Please carry the angle of a joint's output flange to a magnetic sensor at the rear. z runs rearward on the axis. The flange has a blind seat, 12.000 to 12.011 mm, floor at z -13.8, mouth at z -11.3; the floor's rim is square to the axis. From there the way leads through a motor shaft turning at 4,040 rpm, bore 6.5 mm at its narrowest. A bearing in that shaft, 5 mm bore, z 30 to 33, steadies the far end; its inner ring must turn with your part, at up to 40 rpm, yet slide off when the flange is pulled forward. Grease ahead must not creep through that fit. A disc magnet, 4 x 2 mm, ends at z 44, just under the sensor, and its field must not be drawn aside. The only load is bearing drag. 500 a year.

Everything behind the flange must pass a 5 mm bearing, so the stem is 4.99 mm all the way and the magnet sits inside it, in a pocket 4.05 mm wide and 2 mm deep. That leaves a wall of 0.47 mm, enough to locate a bonded magnet. Stainless 303 is close to non-magnetic, so it leaves the field alone, and it turns well.

A 12.03 mm head, 2.5 mm thick, is pressed into the flange with 0.017 to 0.039 mm of interference. So short a head would not square a 58 mm shaft by its rim alone. The stem is ground first, then gripped in a true collet close behind the head while face and rim are ground in one holding. The face stands on the seat's floor.

A groove 3.4 mm across and 1.3 mm wide, under the middle of the bearing, takes an O-ring with 1 mm cord, squeezed by a fifth. It turns the inner ring, seals the fit and still lets the stem slide out.

CAD program (CadQuery, mm):

```python
"""Encoder shaft."""

import cadquery as cq

LEAD = 0.3
SMALL = 0.2
FLANGE_FLOOR = -11.3
ROD_GROOVE_D = 3.4
ROD_GROOVE_W = 1.3
SMALL_BEARING, SMALL_BEARING_Z = (5, 9, 3), 30
DRILL_PLAY, DISC_MAGNET, ROD_FRONT, ROD_END = 0.05, (4, 2), -13.8, 44
ROD_D, MAGNET_POCKET = SMALL_BEARING[0] - 0.01, DISC_MAGNET[0] + DRILL_PLAY
ROD_GROOVE_Z = SMALL_BEARING_Z + SMALL_BEARING[2] / 2
ROD_SEAT = 12
ROD_PRESS = 0.03
ROD_HEAD_D = ROD_SEAT + ROD_PRESS

head = (
    cq.Workplane("XY", origin=(0, 0, ROD_FRONT))
    .circle(ROD_HEAD_D / 2)
    .extrude(FLANGE_FLOOR - ROD_FRONT)
    .faces("<Z").edges().chamfer(LEAD)
    .faces(">Z").edges().chamfer(SMALL)
)

rod = (
    cq.Workplane("XY", origin=(0, 0, FLANGE_FLOOR))
    .circle(ROD_D / 2)
    .extrude(ROD_END - FLANGE_FLOOR)
    .faces(">Z").edges().chamfer(SMALL)
    .faces(">Z").workplane()
    .hole(MAGNET_POCKET, DISC_MAGNET[1])
)

groove = (
    cq.Workplane("XY", origin=(0, 0, ROD_GROOVE_Z - ROD_GROOVE_W / 2))
    .circle(ROD_SEAT / 2)
    .circle(ROD_GROOVE_D / 2)
    .extrude(ROD_GROOVE_W)
)

result = head.union(rod).cut(groove)
```
